- A safety line's collar has to turn freely round a fixed post on a roof robot. This is the bearing between them.
- Post: anodised aluminium, 52 mm across, with a shoulder below (the datum) and a steel circlip whose underside is 27.8 mm above it.
- Collar: anodised aluminium, bore 56 mm, 25 mm high. The bearing must stay with the collar and keep it off the circlip.
- Load: 2 kN sideways at the collar's mid-height, in any direction, while turning slowly or standing still.
- Rain, dust and purified water; nobody will grease it.
- 50 a year.

Slow turning, water and no grease call for a plain plastic bearing. Acetal runs dry on anodised aluminium and hardly swells. At 50 a year it is turned from bar.

The outside is 56.08 mm, a light press in the collar's 56 mm bore. The 52.4 mm bore leaves room on the 52 mm post for the slight closing that the press causes. The load gives 2,000 / (52 × 27.5) = 1.4 MPa, low for acetal.

The bush is 27.5 mm long, which leaves 0.3 mm of end play under the circlip. Its top 2 mm is a lip 64 mm across that lies over the collar, so plastic and not aluminium rubs on the steel clip. With the collar up against the lip, its lower face is 0.5 mm clear of the shoulder. Chamfers of 0.5 mm lead the bush into the collar and over the post.

The part in build123d (millimetres):

```python
"""Tether bush."""

from build123d import *

LEAD = 0.5  # lead-in chamfer
TETHER_SEAT = 52
TETHER_BORE, TETHER_BUSH_L, TETHER_LIP = 56, 27.5, 2


def outline(points, plane=Plane.XY):
    """A sketch through (x, y) or (x, y, corner radius)."""
    area = sum(a[0] * b[1] - b[0] * a[1] for a, b in zip(points, points[1:] + points[:1]))
    with BuildSketch() as sketch:
        Polygon(*[p[:2] for p in (points if area > 0 else points[::-1])], align=None)
        for p in points:
            if p[2:] and p[2]:
                fillet(sketch.vertices().sort_by_distance((*p[:2], 0))[0], p[2])
    return plane * sketch.sketch


def turned(profile):
    """The half section of a round piece from (radius, z) or (radius, z, chamfer)."""
    points = []
    for before, p, after in zip(profile[-1:] + profile, profile, profile[1:] + profile[:1]):
        here = Vector(*p[:2])
        cut = [here + (Vector(*q[:2]) - here).normalized() * p[2] for q in (before, after)] if p[2:] else [here]
        points += [(q.X, q.Y) for q in cut]
    return outline(points, Plane.XZ)


bore, r, lip = TETHER_SEAT / 2 + 0.2, TETHER_BORE / 2 + 0.04, TETHER_BUSH_L - TETHER_LIP
with BuildPart() as bush:
    revolve(turned([(bore, 0, LEAD), (r, 0, LEAD), (r, lip), (r + 4, lip), (r + 4, TETHER_BUSH_L), (bore, TETHER_BUSH_L)]))

result = bush.part
```
